When the mechanic lets go, this part must push the two handles of ring pliers apart again, 20,000 tools a year and 50,000 strokes each. It hooks into 2.9 mm holes 41 mm behind the centre pivot and 19.5 mm to each side, in 4 mm plates that lie in neighbouring layers, and the squeeze brings the holes from 39 to 14.5 mm apart. At full squeeze the grips leave a gap of about 16 mm some 93 mm behind the pivot, and an empty squeeze at 118 mm may take no more than 10 N; the ends must not jump out of their holes.

The long gap between the grips suits a torsion spring lying flat. Its coil is 12.6 mm outside, which leaves about 1.6 mm to each grip at full squeeze.

I use 2 mm spring wire with 3.5 turns, wound so that squeezing tightens the coil. Twelve degrees of preload and 30 of stroke, at about 19 N·mm per degree, give 5 N at the ends at rest and 16 N at full squeeze. That is about 6 N at the grip. Bending at the back of the coil is 16 × 54 / 0.785 = 1,100 MPa, and the coil's tight curve raises that 1.16 times on the inside of the wire, to about 1,280 MPa; the 50,000 strokes remain to be tested.

The legs leave the coil nearly parallel, then bend outward to their holes. Each end turns through its plate and carries a 2.8 mm head that just passes the hole. The spring's push sets the wire against the outer side of the hole, so the head overlaps the rim by 0.4 mm.

The part in CadQuery (millimetres):

```python
"""Spring, drawn as fitted, with the handles at rest. Squeezing winds it tighter.

Wind it with the legs 12 degrees wider than drawn: free, the wire's ends stand 49 mm apart, not 39.9.
"""

from math import cos, radians, sin
import cadquery as cq


def step(start, length, angle):
    """The place that lies length away from start, at that angle to X."""
    return (start[0] + length * cos(radians(angle)), start[1] + length * sin(radians(angle)))


PLATE = 4  # handles, jaws and nose pads
GAP = 0.075  # on each side of a plate that turns
SPRING_PIN, SPRING_HOLE = (-41, -19.5), 2.9
WIRE, WIRE_BEND = 2, 4
COIL_X, COIL_R = -86, 5.3
TURNS, COIL_PITCH = 3.5, 2.2
COIL_TRIM = 0.015  # share of the coil left out at each end, for the bend into the leg
LEG_L, LEG_LEAN = 27.5, 1.5
BUTTON_D, BUTTON_H = 2.8, 0.8  # headed end: it passes the hole, and the spring's push sets it over the rim
HOOK_Z = PLATE + 1.5 * GAP + BUTTON_H  # the wire's ends, from the plane between the halves
LEG_Z = TURNS * COIL_PITCH / 2
LEG_ROOT = step((COIL_X, 0), COIL_R, 90 - LEG_LEAN)
KINK = step(LEG_ROOT, LEG_L, -LEG_LEAN)
HOOK = (SPRING_PIN[0], -SPRING_PIN[1] + (SPRING_HOLE - WIRE) / 2)  # bears on the outer side of its hole


def spring_leg(side):
    """Corners from the wire's end to the coil: side 1 hooks into the rear handle, -1 into the front one."""
    return [cq.Vector(x, side * y, side * z) for (x, y), z in ((HOOK, -HOOK_Z), (HOOK, LEG_Z), (KINK, LEG_Z), (LEG_ROOT, LEG_Z))]


coil_h = 2 * LEG_Z * (1 - 2 * COIL_TRIM)
helix = cq.Wire.makeHelix(COIL_PITCH, coil_h, COIL_R, lefthand=True)
coil = (
    helix.rotate((0, 0, 0), (0, 0, 1), -90 - 360 * TURNS * COIL_TRIM)
    .translate((COIL_X, 0, -coil_h / 2))
    .Edges()[0]
)

legs, bends = [], []
for side, start, tangent in (
    (1, coil.endPoint(), coil.tangentAt(1)),
    (-1, coil.startPoint(), coil.tangentAt(0) * -1),
):
    *_, kink, root = corners = spring_leg(side)
    legs.append(cq.Wire.makePolygon(corners).fillet(WIRE_BEND))
    bends.append(cq.Edge.makeSpline([start, root], tangents=[tangent, (kink - root).normalized()]))

# the coil runs on into the rear leg as one curve
winding = cq.Wire.assembleEdges([coil, bends[0]]).clean()
path = cq.Wire.assembleEdges([*legs[0].Edges(), *winding.Edges(), bends[1], *legs[1].Edges()])

spring = (
    cq.Workplane("XY", origin=(*HOOK, -HOOK_Z))
    .circle(WIRE / 2)
    .sweep(path, transition="transformed")
)
button = cq.Workplane("XY", origin=(*HOOK, -HOOK_Z)).circle(BUTTON_D / 2).extrude(BUTTON_H)

result = spring.union(button).union(button.rotate((0, 0, 0), (1, 0, 0), 180))
```
